The open front of a C-frame press lets tools in from three sides, but the blow tries to spread the C. A plate across the frame, just behind the throat, is to take most of that pull.

Datum: x rearward from the ram's axis, y from the centre, z from the floor, in mm.

- Load: 200 kN on the ram's axis, up to 160 times a minute.
- Two side plates, each 15.88 thick, inner faces at y ±189.12. Their column runs from x 200 to x 510.
- The throat's upper corner is at z 1095; soles at z 45.
- Bed, sill and head plates end at x 210 and butt against the front face.
- A bearing tube crosses above, its underside at z 1434.
- Slugs collect in front of the plate; the air receiver stands behind it.
- Wires pass at y ±130, z 655 in snap bushings for 16 mm holes.
- 60 frames a year.

Without this plate the two side plates would see 200,000/9,850 = 20 MPa of pull and 200,000 x 355/509,000 = 140 MPa of bending, 160 MPa in all. That is too much for a welded frame that is loaded at every stroke.

A 25.4 mm plate adds 378 x 25.4 = 9,600 mm2 close to the edge in tension. It also draws the neutral axis forward from x 355 to x 290, which shortens the force's lever. The throat's edge then sees about 42 MPa.

The plate runs on to z 1340, 245 mm above the throat's corner, so that its welds do not end where the stress gathers. It still stays 94 mm below the bearing tube. Downward it reaches the soles and so keeps slugs away from the receiver.

It is a plain rectangle of S235, laser-cut and welded in. The only holes are two of 16 mm for the wires' bushings.

CAD program (CadQuery, mm):

```python
"""Throat plate, drawn flat.

Here x is the brief's y, y is its z (height above the floor), and z runs rearward from the front face, at the brief's x 210.
"""

import cadquery as cq

SIDES = (-1, 1)  # right, left
PLATE_16 = 15.88
PLATE_25 = 25.4
SOLE = 45  # the skids' thickness
HALF = 205  # over the side plates
INNER = HALF - PLATE_16
THROAT_PLATE_TOP = 1340
STATION_Y = 130
STATION_WIRE_Z = 655
WIDE_GROMMET = (11, 16)

result = (
    cq.Workplane("XY")
    .moveTo(0, (SOLE + THROAT_PLATE_TOP) / 2)
    .rect(2 * INNER, THROAT_PLATE_TOP - SOLE)
    .extrude(PLATE_25)
    .cut(
        cq.Workplane("XY")
        .pushPoints([(s * STATION_Y, STATION_WIRE_Z) for s in SIDES])
        .circle(WIDE_GROMMET[1] / 2)
        .extrude(PLATE_25)
    )
)
```
